Inside the robot arm, wire bundles must be tied down on both sides of each turning joint, or the twist travels along them. At one place the bundle passes 45 mm above the nearest mounting pad. At another the pad is the underside of a tab 10 mm thick, and the bundle passes 42 mm above that face. At a third it runs straight up from the pad and is tied 35 mm above it.

Design one bracket for all three. The pads are flat and at least 12 mm wide, and the first lies in a recess 15 mm wide. Each has two M3 threads. Measured from the plane where the bracket stands up, these are 15 and 24 mm away, and the tab ends 8 mm away. The bundle is up to 21 mm thick and is held with cable ties, which must not slip off sideways or cut into the wires. Allow for a fitter's pull of 50 N at the tie. It lives in greasy air, out of sight. We need 2,400 a year.

One strip with one bend does this. It is laser cut from 3 mm S355 as a tee, 14 mm wide to lie in the recess with 0.5 mm to spare on each side, and bent to a right angle with a 3 mm inside radius. Two 3.4 mm holes take the screws, and the foot ends 5 mm past the second. At the tab the foot is screwed on from below, and the bend stays 2 mm clear of the tab's end.

The head of the tee is a bar 30 mm long and 8 mm high, centred 45 mm above the foot's underside, and so 42 mm above the tab's lower face. It reaches 8 mm past the stem on each side. One tie goes round each wing, close against the stem, which stops it from sliding across. The wings' outer ends are plain, so a single tie could slip off; with both wings tied, the bundle can't run either way. Where the wires run along the stem, the tie goes round the stem and the bar stops it from slipping off.

A 50 N pull acts about 44 mm above the foot's middle, which gives 2.2 N m. The weakest section is at the first screw hole: over (14 − 3.4) × 3²/6 = 16 mm³ that is about 140 MPa, well below this steel's 355.

Corners are rounded by 2 mm and the piece is tumbled, so no edge cuts a wire. Zinc plating keeps rust off.

The part in build123d (millimetres):

```python
"""Cable bracket."""

from build123d import *

CLEAR = {3: 3.4, 4: 4.5, 5: 5.5, 6: 6.6, 8: 9, 12: 13.5}
BRACKET_T, BRACKET_W, BRACKET_H, BRACKET_HOLES, BRACKET_FOOT = 3, 14, 45, (15, 24), 29
TIE_BAR_L = 30
TIE_BAR_W = 8
BRACKET_SCREWS = [(x, 0) for x in BRACKET_HOLES]


def tee(bar_x):
    """The bracket's blank: a stem with two holes, and a bar that the ties go round."""
    with BuildSketch() as blank:
        with Locations(((bar_x + BRACKET_FOOT) / 2, 0)):
            Rectangle(BRACKET_FOOT - bar_x, BRACKET_W)
        with Locations((bar_x, 0)):
            Rectangle(TIE_BAR_W, TIE_BAR_L)
        fillet(blank.vertices(), 2)
        with Locations(*BRACKET_SCREWS):
            Circle(CLEAR[3] / 2, mode=Mode.SUBTRACT)
    return blank.sketch


height = BRACKET_H

bend = 2 * BRACKET_T
blank = Solid.extrude(tee(-height).face(), (0, 0, BRACKET_T))
with BuildPart() as bracket:
    with BuildSketch(Plane.XZ):
        with Locations((bend, bend)):
            Circle(bend)
            Circle(bend - BRACKET_T, mode=Mode.SUBTRACT)
        Rectangle(bend, bend, align=Align.MIN, mode=Mode.INTERSECT)
    extrude(amount=BRACKET_W / 2, both=True)
    add(blank.split(Plane.YZ.offset(bend), Keep.TOP))
    add(Rot(0, 90, 0) * blank.split(Plane.YZ.offset(-bend), Keep.BOTTOM))

result = bracket.part
```
